Blocks at both ends of a transformer's coils support them, keep them concentric and insulate them from the steel clamps. Each coil has four at each end.

- The coils are oblong, with half-round ends. Each block lies along a radius, and radii count from the half round's centre.
- Low-voltage coil: 112 to 147 mm. High-voltage coil, cast in resin: 198 to 265 mm. Their ends lie in one plane.
- Between them stands an insulating tube, 170 to 173 mm, which ends 10 mm inside that plane and must be held there.
- The clamp's rubber strip, 6 mm thick, lies 64 mm beyond the plane and is to be squeezed by 1.
- Cooling air blows up through the gap between the coils.
- 11 kV, 75 kV impulse; the coils trip at 150 °C.
- Load: one limb's coils weigh an estimated 200 kg, doubled by a crane's jerk.
- 2,880 a year.

Insulation, heat and 2,880 pieces a year point to epoxy, gelled under pressure in a mould. The number repays the mould, and the nose and its groove come out finished.

Plain upright sides, up to 65 deep, may stick in the mould. They therefore have 1° of draft both ways from the coils' end plane, where the mould parts. That takes 1.1 off each side of the body at the rubber strip, and 0.3 off each side of the nose at its tip. The groove widens by 1° a side toward its mouth.

The body is 65 high: it fills the space between the coils and the rubber strip, and squeezes the strip by 1. It runs from 116 to 269 along the radius, so both coils stand on it.

A nose, 15 high, enters the gap between the coils. At its root it reaches from 147.5 to 197.5, which leaves 0.5 to each coil and keeps them concentric. A groove in it, 4 wide at its floor and 5 deep, takes the 3 mm tube and stops it 10 inside the coils' end.

The width is 50. Four blocks then cover 200 of the gap's 1,340 mm circumference, or 15%, and the air keeps the rest.

Strength is no issue while the epoxy stays hard: 2 × 200 × 9.81 / 4 = 980 N a block. The squeezed rubber adds a few N/mm², and cold epoxy bears about 100. Common grades soften near 110 °C, though, and the coils may reach 150 °C before they trip. The blocks therefore need a grade with its glass transition above 150 °C.

CAD program (FreeCAD, mm):

```python
"""Coil block. Lies along a radius of the coil; its nose enters the gap between the windings and holds the barrier."""

import FreeCAD as App
import Part
from FreeCAD import Vector

UP = Vector(0, 0, 1)

CLAMP_H = 170
CLAMP_RISE = 470
COIL_H = 630
LV_RADII = (112, 147)
BARRIER_RADII = (170, 173)
CAST_RADII = (198, 265)
CUSHION_T = 6
CUSHION_SET = 1
DRAFT = 0.01746  # tangent of 1 degree; the mould parts at z = 0, the coils' end plane
BLOCK_H, BLOCK_W, NOSE_H = CLAMP_RISE - (CLAMP_H + COIL_H) / 2 - CUSHION_T + CUSHION_SET, 50, 15


def ring(inner, outer, bottom, height, draft=DRAFT):
    """A ring about the half round's axis that thins upward by its draft, with its seam on the -x side."""
    at, inset = Vector(0, 0, bottom), height * draft
    body = Part.makeCone(outer, outer - inset, height, at).cut(Part.makeCone(inner, inner + inset, height, at))
    return body.rotated(Vector(0, 0, 0), UP, 180)


def drafted(start, end, height, way):
    """A bar as wide as the block that narrows from the parting plane, upward (1) or downward (-1)."""
    side, inset = BLOCK_W / 2, height * DRAFT
    body = Part.makeWedge(start, 0, -side, inset - side, start + inset, end, height, side, side - inset, end - inset)
    return body.rotated(Vector(0, 0, 0), Vector(1, 0, 0), 90 * way)


# Nose, with a groove for the barrier that widens toward its mouth
nose = ring(LV_RADII[1] + 0.5, CAST_RADII[0] - 0.5, 0, NOSE_H)
barrier_r = sum(BARRIER_RADII) / 2
nose = nose.cut(ring(barrier_r - 2, barrier_r + 2, NOSE_H - 5, 10, -DRAFT))
nose = nose.common(drafted(0, CAST_RADII[1], NOSE_H, 1))

# Block, with rounded upright edges
length = CAST_RADII[1] - LV_RADII[0]
middle = (LV_RADII[0] + CAST_RADII[1]) / 2 + 4
block = drafted(middle - length / 2, middle + length / 2, BLOCK_H, -1)
block = block.makeFillet(6, [e for e in block.Edges if e.BoundBox.ZLength > BLOCK_H / 2])

result = block.fuse(nose).removeSplitter()
Part.show(result)
```
